A 7 kg battery stands in a foam-lined bay on the floor of a mobile robot. One of these parts closes each end of the bay at its foot.

- The bay is 181 mm wide. Its foam floor is 10 mm thick and its end pad stands on that.
- Datum: the bay's end face and its centre line. Two M5 screws come up through the floor 15 mm outside the face, at ±85 mm. An M6 stud stands between them at 0, and a 12 mm round post screws down on it.
- The robot works on slopes of 20 degrees, so the pack pushes with 7 × 9.81 × sin 20° = 23 N.
- Inside a closed body at up to 70 °C.
- 400 a year.

The load is small; the part mainly has to stand square and leave room for the fixings. Stock 25 × 25 × 3 mm angle in 6063 does this with one saw cut and three drilled holes, and needs no bending.

The upright leg lies on the bay's face and the foot points away from the pack. The leg is 25 mm high, so it holds the edge of the 10 mm floor pad and the lowest 15 mm of the end pad. At 200 mm long it covers the whole 181 mm bay.

The holes are 15 mm from the heel: 5.5 mm for the two M5 screws and 6.6 mm for the stud. The 12 mm post then stands 6 mm clear of the upright and wholly on the foot, so it clamps the angle as well.

The part in build123d (millimetres):

```python
"""Cross angle."""

from build123d import *

CLEAR = {3: 3.4, 4: 4.5, 5: 5.5, 6: 6.6}
STUD = 6
WALL = 3
ANGLE, ANGLE_HALF, ANGLE_SCREW_X, ANGLE_HOLE = 25, 100, 85, 15


def angle_section(wide=ANGLE, high=ANGLE):
    with BuildSketch(Plane.YZ) as section:
        Polygon((0, 0), (wide, 0), (wide, WALL), (WALL, WALL), (WALL, high), (0, high), align=None)
    return section.sketch


CROSS_ANGLE_HOLES = {-ANGLE_SCREW_X: CLEAR[5], 0: CLEAR[STUD], ANGLE_SCREW_X: CLEAR[5]}

with BuildPart() as angle:
    extrude(angle_section(), ANGLE_HALF, both=True)
    for x, d in CROSS_ANGLE_HOLES.items():
        with Locations((x, ANGLE_HOLE, 0)):
            Hole(d / 2)

result = angle.part
```
